When a prize crane's grabber lands, its 1.5 mm hoist line goes slack. This lever then rises 25° and trips a switch. Origin: its pivot; x toward the pulley, z up, line pulled tight.
- The pulley, 23 mm across and 11.6 mm wide, turns on a 4 mm pin at x 23. The line must not be able to leave it.
- Line pull: 54 N at most. One side runs straight down, the other 28° below level, away from the pivot.
- Two pressed bushes, 7 mm, sit on the pivot. Their flanges, 4.2 mm thick, fill the space to fixed plates 24 mm apart, with 0.6 mm of play.
- A fixed 4.95 mm pin, 11 mm from the pivot and 70° below the x axis, limits the swing both ways.
- The switch is pressed from below at x −11, z 13.9, 7 to 11 mm to one side.
- A spring with a 5.8 mm hook pulls down at x −17.
- 8,000 a year.

The bushes leave 15 mm for the lever, and the pulley needs nearly 12 mm inside it. A U of 1.5 mm steel fits exactly: 15 mm outside, 12 mm inside. It is blanked, formed and zinc plated, and the bush seats are reamed in line.

The U also serves as the line's guard. Its web passes 0.9 mm above the pulley and its cheeks stand 0.2 mm from the pulley's hub, all narrower than the 1.5 mm line.

An arc-shaped slot in each cheek runs over the fixed pin and gives both stops. With the line tight, the pin takes 54 × (1 + sin 28°) × 23 / 11 = 166 N. Over two cheeks that is 83 / (1.5 × 4.95) = 11 MPa, which mild steel bears easily.

Behind the pivot the web runs on as a flat tail. It widens to 22 mm under the switch, and ends in a 3 mm tongue with a 4 mm barb that keeps the spring's hook on.

The part in CadQuery (millimetres):

```python
"""Slack lever. About its pivot. Web and cheeks close round the pulley with gaps narrower than the line, which so can't leave it.
The stop pin passes through the slots in the cheeks; the tail has the switch's pad and the spring's tongue."""

import math
import cadquery as cq

ARM_T = 12
LINK_T = 1.5  # the lever's sheet
LONG_PIN_D = 4.95
SHORT_PIN_D = 4
BUSH_D = 7
TONGUE_W, TONGUE_BARB = 3, 4  # a spring's upper hook slips over the barb and hangs on the tongue
SHEAVE_R = 9
SHEAVE_FLANGE_R = 11.5
LEVER_PIVOT, LEVER_TAIL, LEVER_SWING, LEVER_STOP_R, LEVER_STOP_TURN = (-14, 62), 17, 25, 11, -70
LEVER_ARM, LEVER_TOP = SHEAVE_R - LEVER_PIVOT[0], SHEAVE_FLANGE_R + 0.9 + LINK_T
LEVER_BACK, LEVER_FOOT, LEVER_PAD = -6.5, -17, (-14, -8, 11)  # the pad for the switch: from, to, half width


def outline(*corners):
    """A polygon; a third number rounds that corner."""
    points = [c[:2] for c in corners]
    sketch = cq.Sketch().polygon(points + points[:1])
    for x, y, radius in (c for c in corners if len(c) == 3):
        sketch = sketch.reset().vertices(cq.selectors.NearestToPointSelector((x, y, 0))).fillet(radius)
    return sketch.reset()


def channel(length, width, height, t):
    """A U of sheet along x that opens downward, its top on the origin; the bends have an inner radius of t."""
    outside = (
        cq.Workplane("XY", origin=(0, 0, -height))
        .box(length, width, height, centered=(False, True, False))
        .edges("|X and >Z")
        .fillet(2 * t)
    )
    inside = (
        cq.Workplane("XY", origin=(0, 0, -height))
        .box(length, width - 2 * t, height - t, centered=(False, True, False))
        .edges("|X and >Z")
        .fillet(t)
    )
    return outside.cut(inside)


def tongue(hook):
    """One side of a spring's tongue that points along x, from its root to its tip."""
    side, barb = TONGUE_W / 2, TONGUE_BARB / 2
    return [(hook - 1.5, side + 1), (hook - 1.5, side, 0.3), (hook + 1.2, side), (hook + 1.7, barb), (hook + 3, barb, 0.5)]


def polar(radius, angle):
    """The point at an angle in degrees on a circle about the pivot."""
    return radius * math.cos(math.radians(angle)), radius * math.sin(math.radians(angle))


width, front, bend_foot = ARM_T + 2 * LINK_T, LEVER_ARM + SHEAVE_FLANGE_R + 0.5, LEVER_TOP - 2 * LINK_T
(pad_from, pad_to, pad), flat = LEVER_PAD, ARM_T / 2 - LINK_T
spare = math.degrees(0.25 / LEVER_STOP_R)  # the slot is wider than the pin

web = channel(front - LEVER_BACK, width, 2 * LINK_T + 0.5, LINK_T).translate((LEVER_BACK, 0, LEVER_TOP))

slot_from, slot_to = LEVER_STOP_TURN - LEVER_SWING + spare, LEVER_STOP_TURN - spare
slot_mid = (slot_from + slot_to) / 2
slot_in, slot_out = LEVER_STOP_R - (LONG_PIN_D + 0.5) / 2, LEVER_STOP_R + (LONG_PIN_D + 0.5) / 2
holes = (
    cq.Workplane("XZ")
    .circle(BUSH_D / 2)
    .moveTo(LEVER_ARM, 0)
    .circle((SHORT_PIN_D + 0.1) / 2)
    .moveTo(*polar(slot_out, slot_from))
    .threePointArc(polar(slot_out, slot_mid), polar(slot_out, slot_to))
    .tangentArcPoint(polar(slot_in, slot_to), relative=False)
    .threePointArc(polar(slot_in, slot_mid), polar(slot_in, slot_from))
    .tangentArcPoint(polar(slot_out, slot_from), relative=False)
    .close()
    .extrude(width)
)
cheeks = (
    cq.Workplane("XZ", origin=(0, -ARM_T / 2, 0))
    .placeSketch(outline((LEVER_BACK, bend_foot), (LEVER_BACK, LEVER_FOOT, 5), (LEVER_ARM / 2, LEVER_FOOT, 8), (front, -SHEAVE_FLANGE_R - 1, 9), (front, bend_foot)))
    .extrude(LINK_T)
    .cut(holes)
    .mirror("XZ", union=True)
)

half = [(LEVER_BACK, flat), (pad_to, flat, 0.5), (pad_to, pad, 1), (pad_from, pad, 1), (pad_from, flat, 1), *[(-x, *rest) for x, *rest in tongue(LEVER_TAIL)]]
tail = (
    cq.Workplane("XY", origin=(0, 0, LEVER_TOP - LINK_T))
    .placeSketch(outline(*half, *[(x, -y, *r) for x, y, *r in reversed(half)]))
    .extrude(LINK_T)
)

result = web.union(cheeks).union(tail)
```
